This is the coldest point of a cryopump: it closes the lower end of a helium cylinder and draws up to 1.8 W at 15 K out of an array of panels. With its underside as datum, the cylinder is a steel tube of 32 mm outside and 30 mm bore that starts at 10 mm, and the gas ports of the displacer inside it rise to 58.5 mm; the array's flat floor, with four 4.5 mm holes on a 45 mm circle, bears on the underside, and a temperature sensor 7.5 mm across, with an M3 screw through it, sits beside the tube 23 mm from the axis, midway between two of those holes. A shield with a 60 mm eye is passed over the piece from below, helium at up to 26 bar works against high vacuum, and the yearly need is 400.

The piece must be a pressure-tight end and a good heat path at once. One turned part in OFHC copper does both, brazed to the tube.

Its floor is 10 mm thick. As a clamped disc it sees 0.75 × 2.6 MPa × 15² / 10² = 4.4 MPa, which suits copper softened by brazing.

Most of the cooling reaches the copper through the tube's wall, because the gas sweeps that wall on its way to the ports. The sleeve, 37 mm across, therefore runs up to 58.5 mm, so that copper surrounds the gas over the whole stroke. The drop through the steel is about 1.8 W × 1 mm / (1.2 W/m K × 46 cm²) = 0.3 K.

The flange is 54 mm across and clears the shield's eye by 3 mm. Its 9 mm thickness holds four M4 threads for the array and, between two of them, an M3 thread for the sensor, which so reads the copper itself.

The part in OpenSCAD (millimetres):

```openscad
// Second station.

$fn = 96;

BORE_2 = 30;
TUBE_WALL = 1;
BRAZE_GAP = 0.1;
STATION_T = 9;
STATION_FLOOR = 10;
STATION_2_D = 54;
STATION_2_PCD = 45;
SLEEVE_2_D = 37;
THROW = 12.5;  // half the displacer's stroke of 25
END_GAP = 2;
PACK_2_Z = 25;
PLENUM = 7;
PORT_2_Z = PACK_2_Z - PLENUM / 2;
STATION_2_H = STATION_FLOOR + END_GAP + 2 * THROW + PORT_2_Z;  // copper lies round the gas gap over the whole stroke
SENSOR_R = 23;
CORNERS = [45, 135, 225, 315];
eps = 0.01;

module disc(d, z0, z1) {
    translate([0, 0, z0])
        cylinder(d = d, h = z1 - z0);
}

// through hole in the flange
module drill(d, r, angle) {
    rotate([0, 0, angle])
        translate([r, 0, 0])
            disc(d, -eps, STATION_T + eps);
}

difference() {
    union() {
        disc(STATION_2_D, 0, STATION_T);
        disc(SLEEVE_2_D, 0, STATION_2_H);
    }
    disc(BORE_2 + 2 * TUBE_WALL + BRAZE_GAP, STATION_FLOOR, STATION_2_H + eps);
    for (a = CORNERS)
        drill(4, STATION_2_PCD / 2, a);
    drill(3, SENSOR_R, 0);
}
```
